This part joins the elbow hub of a powered brace to the forearm splint. Datum: elbow axis at the hub's face, y along the forearm, z toward the drive.

The hub has a 14 mm spigot 2.8 mm long and four M3 threads on a 23 mm circle, the first at 67.2° from +x toward +y. Two 3 mm dowels stand out 1.8 mm on that circle at 202.2° and 292.2°. The hub's face is 30 mm across. The drive's housing ends 0.85 mm above it, and the part swings underneath.

The limb's centre line runs 45 mm below the face. The splint's strut sits on a plane 41.5 mm from that line, rolled 30° about it toward −x. On that plane, across and along, M4 screws come from outside at (−7, 65) and (−3, 102), and from the limb's side, through the forearm cuff, at (−4, 76) and (−4, 91). The cuff lies directly underneath, so nothing but the screws' tips may stand out there.

The worst load is 33 N sideways at 211 mm, or 7 N·m. Home use, sweat; 3,000 a year.

Two flat seats at 30° to each other suggest one sheet with one bend. It is 3.42 mm S355, laser-cut, bent at 6.5 mm inside radius and powder-coated, with the seats under hub and strut left bare so that the joints clamp metal on metal.

The four M4 holes are tapped in the sheet, about five threads each, so no nuts press on the limb. The hub screws are countersunk for the same reason. The dowels get 3.1 mm clearance holes.

The bend runs along the forearm, but the part round the hub has to stay flat. An R7 relief separates the two, and its round end lies clear of the bend. Straight across from it the neck is 23 mm wide, and at its narrowest, aslant to the sloping outer edge, 18 mm. I estimate a peak of about 170 MPa there at 7 N·m, about half of yield, to be confirmed by a load test.

The model, in build123d:

```python
"""Output arm. z = 0 is its underside, toward the limb; the hub's face lies on its upper side, at z = 3.42."""

import math
from build123d import *

UP = (Align.CENTER, Align.CENTER, Align.MIN)
FAR = 400  # beyond every piece
ARM_Z = 56  # height of the limb's centre line in the whole brace, counted like HUB_Z
FOREARM_TURN = 10.3  # of the forearm in the whole brace; here it lies along y
FLEXED, ELBOW_TRAVEL = 80, 135  # flexion as drawn, and from straight to fully bent
STRUT_ROLL = 30  # the strut lies this far behind the top of the forearm
PLATE_Z = 116
SHAFT_OUT = 15
HUB_SINK = 6.8  # for ISO 10642 M3
DOWEL_D = 3
HUB_Z = PLATE_Z - SHAFT_OUT  # face for the output arm
HUB_SPIGOT_D = 14
HUB_CIRCLE = 23
CAM_SWING = ELBOW_TRAVEL / 2  # half the elbow's travel
CAM_TURN = 270 + CAM_SWING - FLEXED - FOREARM_TURN  # the direction on the hub from which its screws and dowels are set out
HUB_SCREWS, HUB_DOWELS = ([(HUB_CIRCLE / 2 * math.cos(math.radians(CAM_TURN + a)), HUB_CIRCLE / 2 * math.sin(math.radians(CAM_TURN + a))) for a in turns]
                          for turns in (range(0, 360, 90), (-45, 45)))  # the dowels lie 45 degrees to each side of that direction
BRACKET_R = 6.5
STRUT_WALL = 2
STRUT_LOW = 43.5
STRUT_SCREWS = [(-7, 65), (-3, 102)]
CUFF_ARM_SCREWS = [(-4, 76), (-4, 91)]
ARM_FACE, ARM_T, ARM_R, ARM_DISC, ARM_RELIEF = STRUT_LOW - STRUT_WALL, 3.42, BRACKET_R, 17, 7


def k_factor(radius, t):
    return 0.38 if radius <= t else 0.43 if radius <= 3 * t else 0.5


def allowance(angle, radius, t):
    return math.radians(abs(angle)) * (radius + t * k_factor(radius, t))


def swung(angle, radius, t, share=1.0):
    hinge = t + radius if angle > 0 else -radius
    return Pos(0, 0, hinge) * Rot(0, -angle * share, 0) * Pos(-allowance(angle, radius, t) * share, 0, -hinge)


def formed(blank, t, *chains):
    """The blank, t thick, bent along each chain of bends."""
    half_plane = Pos(3 * FAR, 0) * Face.make_rect(6 * FAR, 6 * FAR)
    base, solids = blank.face(), []
    for chain in chains:
        place, rest = Location(), base
        for k, (at, heading, angle, radius) in enumerate(chain):
            line, length = Pos(*at) * Rot(0, 0, heading), allowance(angle, radius, t)
            here = line.inverse() * rest
            beyond = min((here & half_plane).faces(), key=lambda f: f.distance_to((0, 0, 0)))
            stays = line * (here - beyond).face()
            if k:
                solids.append(place * Solid.extrude(stays, (0, 0, t)))
            else:
                base = stays
            steps = max(6, round(abs(angle) / 4))
            sections, spans = [], []
            for i in range(steps + 1):
                x = length * i / steps
                probe = min(max(x, 1e-6), length - 1e-6)
                across = Compound((beyond & Edge.make_line((probe, -FAR), (probe, FAR))).edges()).bounding_box()
                y0, y1 = across.min.Y, across.max.Y
                spans.append((round(y0, 3), round(y1, 3)))
                sections.append(swung(angle, radius, t, i / steps) * Wire.make_polygon([(x, y0, 0), (x, y1, 0), (x, y1, t), (x, y0, t)]))
            hinge = Axis((0, 0, t + radius), (0, -1, 0)) if angle > 0 else Axis((0, 0, -radius), (0, 1, 0))
            solids.append(place * line * (Solid.revolve(Face(sections[0]), abs(angle), hinge) if len(set(spans)) == 1 else Solid.make_loft(sections)))
            rest = line * (beyond & Pos(length, 0) * half_plane).face()
            place = place * line * swung(angle, radius, t) * line.inverse()
        solids.append(place * Solid.extrude(rest, (0, 0, t)))
    return Solid.extrude(base, (0, 0, t)).fuse(*solids, tol=1e-4)


def rounded(points, radius):
    """A polygon with round corners; radius is one for all, or one for each."""
    with BuildSketch() as outline:
        with BuildLine():
            FilletPolyline(*points, radius=radius, close=True)
        make_face()
    return outline.face() if outline.face().normal_at().Z > 0 else -outline.face()


ARM_SETBACK = (ARM_R + ARM_T) * math.tan(math.radians(STRUT_ROLL / 2))
ARM_KNEE = (HUB_Z - ARM_Z - ARM_FACE * math.cos(math.radians(STRUT_ROLL))) / math.sin(math.radians(STRUT_ROLL))  # across, where its two planes meet
ARM_BEND_X = ARM_KNEE * math.cos(math.radians(STRUT_ROLL)) - ARM_FACE * math.sin(math.radians(STRUT_ROLL)) + ARM_SETBACK
ARM_BEND_Y = (ARM_DISC + 2 * ARM_RELIEF + 0.2, 53)
ARM_RELIEF_X = ARM_BEND_X + ARM_RELIEF + 0.1  # the relief's round end lies clear of the bend
ARM_BENDS = [((ARM_BEND_X, sum(ARM_BEND_Y) / 2), 180, -STRUT_ROLL, ARM_R)]
ARM_TAPS = [Pos(0, 0, ARM_Z - HUB_Z + ARM_T) * Rot(0, -STRUT_ROLL, 0) * Pos(x, y, ARM_FACE) for x, y in STRUT_SCREWS + CUFF_ARM_SCREWS]  # on its outer face, z outward


def arm_flat(across, along):
    """Where a point under the strut lies in the output arm's blank."""
    return ARM_BEND_X - allowance(STRUT_ROLL, ARM_R, ARM_T) - ARM_KNEE + ARM_SETBACK + across, along


def arm_blank():
    y0, y1 = ARM_BEND_Y
    with BuildSketch() as blank:
        add(rounded([(-ARM_DISC, ARM_DISC), (-ARM_DISC, -ARM_DISC), (15, -ARM_DISC), (31, 26), (4, y1), arm_flat(12, y1), arm_flat(5, 62), arm_flat(5, 110), arm_flat(-11, 110),
                     arm_flat(-20, y1), arm_flat(-20, 42), arm_flat(-4, y0), (ARM_RELIEF_X, y0), (ARM_RELIEF_X, ARM_DISC)],
                    [13, 16, 16, 18, 3, 4, 10, 5, 5, 10, 8, 8, ARM_RELIEF, ARM_RELIEF]))
        Circle(HUB_SPIGOT_D / 2 + 0.1, mode=Mode.SUBTRACT)
    return blank.sketch


with BuildPart() as arm:
    add(formed(arm_blank(), ARM_T, ARM_BENDS))
    with Locations(*[Location((x, y, 0), (180, 0, 0)) for x, y in HUB_SCREWS]):
        CounterSinkHole(3.4 / 2, HUB_SINK / 2, ARM_T, 90)
    with Locations(*HUB_DOWELS):
        Cylinder((DOWEL_D + 0.1) / 2, ARM_T, align=UP, mode=Mode.SUBTRACT)
    with Locations(*ARM_TAPS):
        Hole(4 / 2, ARM_T + 1)  # M4

result = arm.part
```
